Fingers and loose leads must stay out of a turntable's gear mesh, and its grease must stay in. The guard stands on the flat plate that carries the drive; z = 0 is that plate. The origin is the pinion's axis, and +x points away from the large gear.

- Pinion: 52 mm over the tips; with its end washer it reaches z = 31, and the head of its end screw, 10.5 mm across, z = 34.3.
- Large gear: axis at x = -214, 384 mm over the tips, turning past the guard.
- Four screw heads, 9.5 mm across, stand on a 70 mm circle round the pinion.
- Two M4 threads in the plate, 50 mm from the origin at ±102° from +x.
- A steel flag sweeps over the pinion at z = 34; it passes beside the end screw's head, at x = 9 to 19.
- The flag hangs from the turntable's disc, which covers the whole guard at z = 38. The disc's skirt hangs round guard and plate, down to z = -22.
- No load but a hand's touch; greasy, indoors.
- 200 a year.

The guard is a wall round the pinion, broken only where the large gear enters. It is printed from PA12 powder. The shape has a curved cut and two ears, the load is slight, and 200 a year do not pay for a mould. Nylon also stands the grease.

The wall is 3 mm thick with an inside radius of 41 mm. The screw heads reach 35 + 4.75 = 39.75 mm, so they fit inside with 1.25 mm to spare. The side toward the large gear is cut to a radius of 195 mm about that gear's axis. This brings both ends of the wall to 3 mm from the teeth and closes the nip on either side.

It is 31 mm high, level with the pinion's washer and 3 mm below the flag. There is no roof, because the flag and the end screw's head need that space; the disc covers the top. A slot of 7 mm stays open between the wall and the disc. The nip lies 24 mm behind it, and a finger gets no more than about 20 mm into such a slot. But the flag crosses the wall 3 mm above its top, and would shear a finger that lay there. In use the disc's skirt keeps hands away; with a side panel off a hand can come up inside it, so the vehicle must be switched off first. A thin lead could still slip through, so none may run above the plate. Two ears of 14 mm diameter take the M4 screws outside the wall.

The part in build123d (millimetres):

```python
"""Pinion guard."""

import math
from build123d import *

SIDES = (-1, 1)
ON = (Align.CENTER, Align.CENTER, Align.MIN)
CLEAR = {3: 3.4, 4: 4.5, 5: 5.5, 6: 6.6, 8: 9, 10: 11}


def ring(count, diameter, start=0, about=(0, 0)):
    turns = [math.radians(start + k * 360 / count) for k in range(count)]
    return [(about[0] + diameter / 2 * math.cos(t), about[1] + diameter / 2 * math.sin(t)) for t in turns]


def polar(radius, angle, about=(0, 0)):
    return ring(1, 2 * radius, angle, about)[0]


MODULE = 2
PINION_TEETH = 24
RING_TEETH = 190
TURN_ANGLE = 111
TURN_DRIVE = polar(MODULE * (RING_TEETH + PINION_TEETH) / 2, TURN_ANGLE)
HOOD_R, HOOD_T, HOOD_H, HOOD_GAP, HOOD_EAR, HOOD_SPREAD = 44, 3, 31, 3, 14, 102
HOOD_SCREWS = [polar(HOOD_R + HOOD_EAR / 2 - 1, s * HOOD_SPREAD) for s in SIDES]


def tip_radius(teeth):
    return MODULE * (teeth + 2) / 2


def holes(points, d, plane=Plane.XY, depth=None):
    """Cutters for holes at points of a plane: right through, or depth down from it."""
    drill = Solid.make_cylinder(d / 2, depth or 60, Plane.XY.offset(-(depth or 30)))
    return [plane * Pos(*p) * drill for p in points]


# Shuts both nips of the turntable's mesh, and keeps its grease in
with BuildPart() as p:
    with BuildSketch():
        Circle(HOOD_R)
        with Locations(HOOD_SCREWS):
            Circle(HOOD_EAR / 2)
    extrude(amount=HOOD_T)
    Cylinder(HOOD_R, HOOD_H, align=ON)
    Cylinder(HOOD_R - HOOD_T, HOOD_H, align=ON, mode=Mode.SUBTRACT)
    with Locations((-math.hypot(*TURN_DRIVE), 0)):
        Cylinder(tip_radius(RING_TEETH) + HOOD_GAP, HOOD_H, align=ON, mode=Mode.SUBTRACT)
    add(holes(HOOD_SCREWS, CLEAR[4]), mode=Mode.SUBTRACT)

result = p.part
```
